The turret swings an output shaft through 90° and back while that shaft slides inside it. Heights are from the plane of its cam followers, upward.

- Four followers, 45° apart: 8 mm studs 12 mm long, pressed in; roller's inner end 31.5 mm from the axis, 0.5 mm beyond the stud's seat.
- Cam: hollowed to 33 mm radius round the turret.
- Ball spline nut, 32 × 50 mm, from −6 to 44; pressed in without play. Key 4 × 4 × 25 centred at 19, 45° past the fourth follower. Circlip 32 × 1.2 beneath.
- Two 30 × 55 × 13 bearings, 66 to 92, inner shoulder 38 mm; then a spacer, and an M30 × 1.5 nut from 99 to 110. The turret must be held while this is tightened.
- Housing bore of 49 mm, 58 to 66.
- 22 mm shaft above the spline.

Keep between −12 and 112. One follower takes 550 N sideways and 460 N axially. Oil-wet; 300 a year.

A hollow turned piece puts followers, spline and bearings on one axis. Tempered 42CrMo4 bar needs no hardening afterwards, because the followers and the spline nut bring their own hard tracks.

The 64 mm head clears the cam's throat by 1 mm. Flats at 31 mm radius seat the followers, and their 13 mm holes leave 2 mm of wall to the spline nut's bore. M4 set screws from below lock the studs.

The bore is ground to its own nut's measured size, about 0.01 mm tight, in one chucking with the bearing seat. The key backs up the press.

A 44 mm neck passes the housing's 49 mm bore. The quill above is 30 mm outside and 23 mm inside. The follower's two forces bend it with about 40 N m, or 23 MPa.

The keyway ends in a 6 mm cross hole, which gives the broach a way out and takes a pin spanner.

The part in FreeCAD (millimetres):

```python
"""Turret. Its axis is z, upward; the plane of the cam followers is z = 100."""

import math
import FreeCAD as App
import Part
from FreeCAD import Vector

PRESS = 0.02
LEAD_IN = 0.5
IN_Z = 100
TURRET_BEARING = (30, 55, 13)  # sealed angular contact 7006: bore, outside, width
STUD_D = 8
STUD_L = 12
GRUB_D = 4
HEAD_D, HEAD_H, SEAT_R, NECK_D, QUILL_BORE, ROLLER_PITCH = 64, 20, 31, 44, 23, 45
ROLLER_ANGLES = [180 + k * ROLLER_PITCH for k in range(4)]
TURRET_Z0, TURRET_Z1, STUD_HOLE = IN_Z - HEAD_H / 2, 211, 13
BEARING_Z, NUT_Z = 166, 199  # the nut stands above the box, where a hook spanner reaches it
INNER_ABUTMENT = 38
SPLINE_NUT_D = 32
SPLINE_NUT_L = 50
SPLINE_NUT_Z = 94
SPLINE_PRESS = 0.01
SPLINE_KEY = (4, 4, 25)
SPLINE_HUB_DEPTH = 1.8
CROSS_HOLE_D = 6
CROSS_HOLE_Z = 136
CLIP_GROOVE_D = 33.7
CLIP_GROOVE_W = 1.3


def polar(r, angle):
    return r * math.cos(math.radians(angle)), r * math.sin(math.radians(angle))


def section(*points):
    """Half section of a round piece, from (diameter, z) corners."""
    corners = [Vector(d / 2, 0, z) for d, z in points]
    return Part.Face(Part.makePolygon(corners + corners[:1]))


quill, relief, seat, floor = TURRET_BEARING[0], TURRET_BEARING[0] - 2.4, SPLINE_NUT_D - SPLINE_PRESS, SPLINE_NUT_Z + SPLINE_NUT_L
profile = section((seat + 2 * LEAD_IN, TURRET_Z0), (HEAD_D, TURRET_Z0), (HEAD_D, TURRET_Z0 + HEAD_H), (NECK_D, TURRET_Z0 + HEAD_H), (NECK_D, BEARING_Z - 3), (INNER_ABUTMENT, BEARING_Z),
                  (quill, BEARING_Z), (quill, NUT_Z - 3), (relief, NUT_Z - 3), (relief, NUT_Z), (quill, NUT_Z), (quill, TURRET_Z1 - 1), (quill - 2, TURRET_Z1),
                  (QUILL_BORE, TURRET_Z1), (QUILL_BORE, floor), (seat, floor), (seat, TURRET_Z0 + LEAD_IN))
turret = profile.revolve(Vector(0, 0, 0), Vector(0, 0, 1), 360)

clip_groove = Part.makeCylinder(CLIP_GROOVE_D / 2, CLIP_GROOVE_W, Vector(0, 0, SPLINE_NUT_Z - CLIP_GROOVE_W))
turret = turret.cut(clip_groove)

keyway = Part.makeBox(SPLINE_NUT_D / 2 + SPLINE_HUB_DEPTH, SPLINE_KEY[0], CROSS_HOLE_Z - TURRET_Z0,
                      Vector(0, -SPLINE_KEY[0] / 2, TURRET_Z0))
turret = turret.cut(keyway)

cross_hole = Part.makeCylinder(CROSS_HOLE_D / 2, HEAD_D, Vector(-HEAD_D / 2, 0, CROSS_HOLE_Z), Vector(1, 0, 0))
turret = turret.cut(cross_hole)

roller_seat = Part.makeBox(HEAD_H, HEAD_H, HEAD_H, Vector(SEAT_R, -HEAD_H / 2, IN_Z - HEAD_H / 2))
stud_hole = Part.makeCylinder((STUD_D - PRESS) / 2, STUD_HOLE, Vector(SEAT_R, 0, IN_Z), Vector(-1, 0, 0))
for a in ROLLER_ANGLES:
    turret = turret.cut(roller_seat.rotated(Vector(0, 0, 0), Vector(0, 0, 1), a))
    turret = turret.cut(stud_hole.rotated(Vector(0, 0, 0), Vector(0, 0, 1), a))

for a in ROLLER_ANGLES:
    grub_hole = Part.makeCylinder(GRUB_D / 2, HEAD_H / 2, Vector(*polar(SEAT_R - STUD_L / 2, a), TURRET_Z0))
    turret = turret.cut(grub_hole)

result = turret.removeSplitter()
Part.show(result)
```
